The robot's encoders keep their turn count from three AA-size lithium cells, which a fitter must be able to change without opening the connector box. Design the cover of the cells' window.

Take the window's centre as datum. The window is 50 mm wide and 60 high, in a flat wall of 1.5 mm steel. The wall has M3 threads at ±24 across and ±36 up. The flat is free for 34 mm to either side and 45 mm up and down.

The cells lie in a plastic holder, 47 x 57 x 16, which hangs on the inside of the cover and comes out with it. Two M3 x 6 screws hold it from within, at ±15 up, through its 3 mm floor; nothing may stand out on the outside. Holder and cells weigh 75 g. The place is dry, with chips about. One per robot, 600 a year.

This is a flat plate, so laser cutting is enough. Its thickness comes from the holder's screws: of their 6 mm, 3 pass the holder's floor and 3 are left. I make the plate 3 mm thick and tap it right through. That gives six turns of M3 thread, and the screws end flush with the outside.

The plate is 62 x 84 mm with 3 mm corners. It overlaps the window by 6 mm at the sides and 12 mm above and below, where the four 3.4 mm screw holes lie, and it stays inside the free flat.

DC01 sheet is tumbled to take off the burr, since this part is handled at every cell change. It is then powder coated, with plugs in the two M3 threads, as the coat would clog them.

The model, in build123d:

```python
"""Battery cover."""

import math
from collections import namedtuple
from build123d import *

Plate = namedtuple("Plate", "outline thickness holes tapped", defaults=[[]])


def grid(us, vs):
    return [(u, v) for u in us for v in vs]


def both(size, about=0):
    return about - size, about + size


def oblong(u0, u1, v0, v1, r):
    """The corner circles of a rounded rectangle, counter-clockwise."""
    return [(u0 + r, v0 + r, r), (u1 - r, v0 + r, r), (u1 - r, v1 - r, r), (u0 + r, v1 - r, r)]


CLEAR = {2.5: 2.9, 3: 3.4, 4: 4.5, 5: 5.5, 6: 6.6, 8: 9, 10: 11, 12: 14}
DOOR_SCREWS = grid(both(24), both(36))
HOLDER_SCREWS = [(0, -15), (0, 15)]
BATTERY_COVER = Plate(oblong(-31, 31, -42, 42, 3), 3, [(DOOR_SCREWS, CLEAR[3])], [(HOLDER_SCREWS, 3)])
UP = (Align.CENTER, Align.CENTER, Align.MIN)


def band(circles, inset=0):
    """The face inside a band laid counter-clockwise round circles (x, y, r); a negative radius is a hollow."""
    rings = [(Vector(x, y), r - inset) for x, y, r in circles]
    pairs = list(zip(rings, rings[1:] + rings[:1]))
    ways = [math.atan2((b - a).Y, (b - a).X) - math.acos((ra - rb) / (b - a).length) for (a, ra), (b, rb) in pairs]
    lines = []
    for k, ((a, ra), (b, rb)) in enumerate(pairs):
        sweep_angle = (ways[k] - ways[k - 1]) % math.tau - math.tau * (ra < 0)
        first, middle, last = (Vector(math.cos(t), math.sin(t)) for t in (ways[k - 1], ways[k - 1] + sweep_angle / 2, ways[k]))
        lines += [Edge.make_three_point_arc(a + first * ra, a + middle * ra, a + last * ra), Edge.make_line(a + last * ra, b + last * rb)]
    return Face(Wire(lines))


def pierce(points, d, low, high):
    with Locations(*[(*at, low) for at in points]):
        Cylinder(d / 2, high - low, align=UP, mode=Mode.SUBTRACT)


p = BATTERY_COVER

with BuildPart() as sheet:
    extrude(band(p.outline), p.thickness)
    for points, d in p.holes + p.tapped:
        pierce(points, d, 0, p.thickness)

result = sheet.part
```
